A cabinet wall is a 3 mm sheet panel standing between two profile posts, and this part holds one upright edge of it, 559.2 mm long, between the lower and upper rails, which lie 580 mm apart. Along each rail lies a strip of the same section, which takes the panel's lower or upper edge and reaches from this part to its twin at the other post. The post has an 8 mm wide groove whose middle lies 20 mm behind the post's outer face; the panel's outer face lies 3 mm behind that same face, and the panel's edge stops 10.4 mm short of the post. The panel's weight stands on the lower rail's strip; this part takes only a push by hand, must let the panel drop in from above before the top frame is closed, and 120 are needed a year.

The edge needs a slot for the panel and a key for the post's groove, the same all along. That calls for an extruded section, sawn to 579 mm and anodised, in 6063-T6. That is 1 mm less than the 580 mm between the rails. The saw keeps to ±0.5 mm, so a strip of the full 580 mm could come out 0.5 mm too long and hold the top rail up; this one always has at least 0.5 mm of play.

The tongue is 7.8 mm wide, so it slides into the 8 mm groove with 0.1 mm at each side, and it reaches 4 mm in. No screws are needed, because the rails above and below trap the strip endwise, and the strips along those rails keep its tongue from backing out of the groove.

The panel slot is 3.3 mm wide and 8 mm deep. The panel enters by 7.6 mm, which leaves 0.4 mm for cutting error. The slot sits so that the panel lies 3 mm behind the post's face, with a 2.35 mm lip in front of it.

The body is 18 mm wide and 26.5 mm deep. Behind the slot it is hollow, with walls of 2 mm at the sides and back, since a hand's push needs no solid bar.

The model, in CadQuery:

```python
"""Upright strip. Its tongue stands in the post's groove at -x; the panel stands in its slot at +x.
The cabinet's outside is toward -y: y = 0 is the groove's middle, and the post's outer face lies at y = -20."""

import cadquery as cq

GRID = 40
SLOT = 8
SKIN = 2
POST_LENGTH = 740
RAIL_HEIGHT = 80
OPENING = POST_LENGTH - 2 * RAIL_HEIGHT
END_PLAY = 1  # a strip sawn a little long must not hold the top rail up
STRIP, PANE, PANE_SETBACK, PANE_SLOT, PANE_PLAY, TONGUE = 18, 3, 3, 8, 0.3, 4


def block(x, y, z, radius=0):
    """A box between limits, with the edges along Z rounded."""
    box = cq.Workplane("XY", origin=(x[0], y[0], z[0])).box(
        x[1] - x[0], y[1] - y[0], z[1] - z[0], centered=False
    )
    return box.edges("|Z").fillet(radius) if radius else box


def span(width, middle=0):
    return middle - width / 2, middle + width / 2


length = OPENING - END_PLAY

run, pane = span(length), PANE_SETBACK - GRID / 2 + PANE / 2
strip = (
    block((0, STRIP), (0.5 - GRID / 2, 7), run, 1)
    .union(block((-TONGUE, 1), span(SLOT - 0.2), run, 0.5))
    .cut(block((STRIP - PANE_SLOT, STRIP), span(PANE + PANE_PLAY, pane), run))
    .cut(block((SKIN, STRIP - SKIN), (pane + 4, 5), run, 1))
)

result = strip
```
